This is the floor of a flame-cutting head's steel housing: it holds the main bearing, from which a 30 kg rotor hangs with up to 40 N m of tipping moment, and a belt drive that pulls 790 N in its plane. From the rotation axis, x rearward, in mm, it meets the shell (inside nose radius 122.96, flanks flaring 3.7°); the back plate at x = 245.3; a bearing housing with 170 spigot, 200 flange and eight M6 on a 182 circle; a 62 drive pulley through it at x = 179, shifting 3 forward and 2 back, with four M6 at (154/204, ±42); M8 posts at (100, ±52) and (228, ±30); belt guard M4 at (115/225, ±108); an M8 x 1 switch at (69.4, 82.7); an M5 earth screw; and a circuit board on M3 at (144/226, −121/−73). Heavy fuel gas may gather above it; 30 are made yearly.

The deck joins a steel shell, so it is S235 plate that can be welded to it, laser cut 0.1 mm clear of the shell all round. I choose 12.7 mm: the threaded holes for the M8 posts are then 1.6 diameters deep, and those for the bearing's M6 screws still 11.7 mm under their seat.

Welding will pull the plate out of flat. The 170 mm bore and a 202 mm seat, 1 mm deep, are therefore finished after welding and stress relief. The seat is 2 mm wider than the bearing housing's flange.

The pulley passes through a 66 mm wide slot whose end centres are 5 mm apart, matching the tensioning travel. That leaves about 2 mm round the pulley at both ends. Two 12 mm holes at (170, ±97) drain fuel gas that is heavier than air. The remaining holes are threaded directly, so no nuts are needed underneath. The switch's hole takes the fine M8 x 1 thread, the posts' holes the coarse M8.

CAD program (FreeCAD, mm):

```python
"""Deck, drawn from the rotation axis with x rearward and z up; its underside is at z = 726."""

import math
import FreeCAD as App
import Part
from FreeCAD import Vector

WALL = 3.04
PLATE = 12.7
WELD_GAP = 0.2


def polar(radius, angle):
    return radius * math.cos(math.radians(angle)), radius * math.sin(math.radians(angle))


def circle_of(count, radius, z, start=0):
    return [Vector(*polar(radius, start + k * 360 / count), z) for k in range(count)]


def both(value):
    return -value, value


NOSE_R, FLARE, BACK_X = 126, 3.7, 258
DECK_Z = 726
DECK_TOP, BACK_PLATE_X = DECK_Z + PLATE, BACK_X - PLATE
DECK_SEAT, DRAINS, DRAIN_D = DECK_TOP - 1, [(170, y) for y in both(97)], 12
PINION_X = 179
HOUSING_R = 100
HOUSING_PILOT_R = 85
POSTS = [(x, y) for x, half in ((100, 52), (228, 30)) for y in both(half)]
HOME_R = 108
HOME_BEARING = 50
BELT_GUARD_HOLES = [(x, y) for x in (115, 225) for y in both(108)]
DECK_EARTH_SCREWS = [Vector(128, 92, DECK_TOP)]
BEARING_SCREWS = circle_of(8, 91, DECK_SEAT, 22.5)
TENSION_SCREWS = [Vector(PINION_X + x, y, DECK_TOP) for x in both(25) for y in both(42)]
BOARD_MARGIN = 4
TERMINAL_SIZE = (90, 56)
TERMINAL_BOARD = Vector(185, -97, DECK_TOP)


def board_holes(size):
    return [(x, y) for x in both(size[0] / 2 - BOARD_MARGIN) for y in both(size[1] / 2 - BOARD_MARGIN)]


def board_seats(board, size):
    return [board + Vector(x, y, 0) for x, y in board_holes(size)]


def slot(x0, x1, width, z):
    r = width / 2
    a, b = Vector(x0, -r, z), Vector(x1, -r, z)
    c, d = Vector(x1, r, z), Vector(x0, r, z)
    return Part.Face(Part.Wire([
        Part.LineSegment(a, b).toShape(),
        Part.Arc(b, Vector(x1 + r, 0, z), c).toShape(),
        Part.LineSegment(c, d).toShape(),
        Part.Arc(d, Vector(x0 - r, 0, z), a).toShape(),
    ]))


def nosed(radius, x_end, z, flare=FLARE):
    """A round nose toward -x, and two straight flanks that run back to x_end."""
    x, y = polar(radius, 90 + flare)
    y_end = y + (x_end - x) * math.tan(math.radians(flare))
    a, b = Vector(x_end, y_end, z), Vector(x, y, z)
    c, d = Vector(x, -y, z), Vector(x_end, -y_end, z)
    return Part.Face(Part.Wire([
        Part.LineSegment(a, b).toShape(),
        Part.Arc(b, Vector(-radius, 0, z), c).toShape(),
        Part.LineSegment(c, d).toShape(),
        Part.LineSegment(d, a).toShape(),
    ]))


def bored(shape, seats, d, depth):
    """Flat-bottomed or through holes, from each seat down to depth below it."""
    return shape.cut([Part.makeCylinder(d / 2, depth, s - Vector(0, 0, depth)) for s in seats])


def drilled(shape, seats, d, depth):
    """Blind holes that end in the drill's point."""
    shape = bored(shape, seats, d, depth)
    return shape.cut([Part.makeCone(0, d / 2, 0.3 * d, s - Vector(0, 0, depth + 0.3 * d)) for s in seats])


def blind_thread(shape, seats, m, engaged, pitch):
    shape = drilled(shape, seats, round(m - pitch, 1), engaged + 3.5 * pitch)
    return bored(shape, seats, m, engaged + 1.5 * pitch)


deck = nosed(NOSE_R - WALL - WELD_GAP / 2, BACK_PLATE_X, DECK_Z).extrude(Vector(0, 0, PLATE))
deck = deck.cut(Part.makeCylinder(HOUSING_PILOT_R, PLATE, Vector(0, 0, DECK_Z)))
deck = deck.cut(Part.makeCylinder(HOUSING_R + 1, DECK_TOP - DECK_SEAT, Vector(0, 0, DECK_SEAT)))
deck = bored(deck, [Vector(*at, DECK_TOP) for at in DRAINS], DRAIN_D, PLATE)  # fuel gas is heavier than air, and runs out here
deck = deck.cut(slot(PINION_X - 3, PINION_X + 2, 66, DECK_Z).extrude(Vector(0, 0, PLATE)))
deck = bored(deck, BEARING_SCREWS, 6, PLATE)
deck = bored(deck, TENSION_SCREWS, 6, PLATE)
deck = bored(deck, DECK_EARTH_SCREWS, 5, PLATE)
deck = bored(deck, [Vector(*at, DECK_TOP) for at in BELT_GUARD_HOLES], 4, PLATE)
deck = bored(deck, [Vector(*at, DECK_TOP) for at in [*POSTS, polar(HOME_R, HOME_BEARING)]], 8, PLATE)  # coarse M8 for the posts, M8 x 1 for the switch
deck = blind_thread(deck, board_seats(TERMINAL_BOARD, TERMINAL_SIZE), 3, 5, 0.5)

result = deck.removeSplitter()
Part.show(result)
```
